Two power switches of a server supply need cooling; 200,000 sets a year.

Datum (mm): the plane of the switches' backs, and the top of the circuit board.
- Switches: insulated TO-220, 10.2 wide, 15.9 high, 2.7 thick at the screw. The hole is 3.3 below the top. The nearest leads enter the board 2.8 in front of the datum plane; their wide shoulders reach 3.3 below the body and must stay above the board.
- Each switch loses 3 W and is held by an M3 x 10 screw from the front.
- Board: 1.6 thick, with two holes 7 behind the plane, 15 apart along the airflow. M3 x 6 screws come from below.
- Room: 14 behind the plane, 29 above the board.
- Air moves parallel to the datum plane and to the board at about 3 m/s, up to 55 °C.

Air runs one way past the part, so a constant section suits it: extruded 6063-T6, sawn to 25 mm, then drilled and tapped. That length takes both switches side by side, 12.4 mm apart.

A 3.5 mm spine carries eight fins, 8.3 mm deep and 0.9 mm thick, lying along the airflow. The gaps offer about 3,700 mm². At an assumed 50 W/m²K, 6 W raises the sink by 32 °C, to be tested.

The device screws enter 19.8 mm above the board, which leaves the lead shoulders 3.9 mm clear of it. The screw tips come out behind the spine, so the gap there is 3.6 mm, twice the others.

The foot is 4.5 mm thick because a 6 mm screw reaches 4.4 mm past the board. Its front lower edge is chamfered by 1.5 mm, away from the leads. The whole stands 27.9 mm high and 11.8 mm deep.

CAD program (FreeCAD, mm):

```python
"""Resonant heat sink."""

import FreeCAD as App
import Part
from FreeCAD import Vector

SPINE, FIN_L, FIN_T, FIN_GAP, SCREW_GAP, FOOT = 3.5, 8.3, 0.9, 1.8, 3.6, 4.5
FINS_BELOW, FINS_ABOVE = 5, 2
GAPS = [FIN_GAP] * FINS_BELOW + [SCREW_GAP] + [FIN_GAP] * FINS_ABOVE
FOOT_X, FOOT_END = -7, 5
DEVICE_Z = FOOT + FINS_BELOW * (FIN_GAP + FIN_T) + SCREW_GAP / 2  # the shoulders of the switches' leads stay above the board
LLC_SINK_L = 25
LLC_YS = (-6.2, 6.2)


def sink_profile():
    """The devices lie on x = 0; the foot stands back from their leads."""
    tip = -(SPINE + FIN_L)
    height = FOOT + sum(GAPS) + len(GAPS) * FIN_T
    points = [(0, height), (0, 1.5), (-1.5, 0), (tip, 0)]
    for k, gap in enumerate(GAPS):
        z = FOOT + sum(GAPS[:k]) + k * FIN_T
        points += [(tip, z), (-SPINE, z), (-SPINE, z + gap), (tip, z + gap)]
    return points + [(tip, height)]


length = LLC_SINK_L
device_ys = LLC_YS

points = [Vector(x, length / 2, z) for x, z in sink_profile()]
sink = Part.Face(Part.makePolygon(points + points[:1])).extrude(Vector(0, -length, 0))
sink = sink.makeFillet(0.4, [e for e in sink.Edges if e.BoundBox.YLength > length / 2])

device_holes = [
    Part.makeCylinder(1.5, SPINE, Vector(0, y, DEVICE_Z), Vector(-1, 0, 0))
    for y in device_ys
]
foot_holes = [
    Part.makeCylinder(1.5, FOOT, Vector(FOOT_X, s * (length / 2 - FOOT_END), 0))
    for s in (-1, 1)
]

result = sink.cut(device_holes + foot_holes)
Part.show(result)
```
